Dirt enters the robot vacuum's bin from below, through an upright chimney. When the fan stops or the bin is lifted out, nothing may fall back. I need the valve on top of the chimney, 100,000 a year.

The chimney's flat top measures 12.6 × 47 mm outside. Its opening is 8.3 × 43.3 mm, with 2.4 mm of rim in front and about 1.8 mm on the other three sides. Above it there are 18 mm of free height, but from 2 mm behind the chimney a part of the cover hangs down to 7 mm above it.

Air flows upward at about 3 litres a second. The fan can pull 800 Pa at most, and the valve should take only part of that. It has to close without power. Dust, hair and grit pass it every day.

A sheet of film that bends along one edge is valve, hinge and return spring together. I use PET, which springs back flat, die cut to 12.7 × 47 mm with R2 corners so that it covers the whole rim. The 2.4 mm rim in front takes the glue, and the flap opens away from it. The other three sides rest on 1.8 mm of rim.

Thickness decides whether it opens. At 0.05 mm the bending stiffness is 4,000 × 0.05³ / 12 = 0.04 N mm. Over a free length of 10 mm it takes about 250 Pa to lift the tip to 60°. Film of 0.1 mm would be eight times as stiff and need 2,000 Pa, more than the fan has.

In normal flow it will open less than that, so the loss at the flap wants measuring. As it bends up, its tip moves forward, away from the part behind.

The model, in CadQuery:

```python
"""Flap."""

import cadquery as cq

PORT_X = (-32, -23)
PORT_Y = 22
FLAP_T = 0.05

x0, x1 = PORT_X[0] - 2.2, PORT_X[1] + 1.5
y0, y1 = -PORT_Y - 1.5, PORT_Y + 1.5

result = (
    cq.Workplane("XY")
    .center((x0 + x1) / 2, (y0 + y1) / 2)
    .rect(x1 - x0, y1 - y0)
    .extrude(FLAP_T)
    .edges("|Z")
    .fillet(2)
)
```
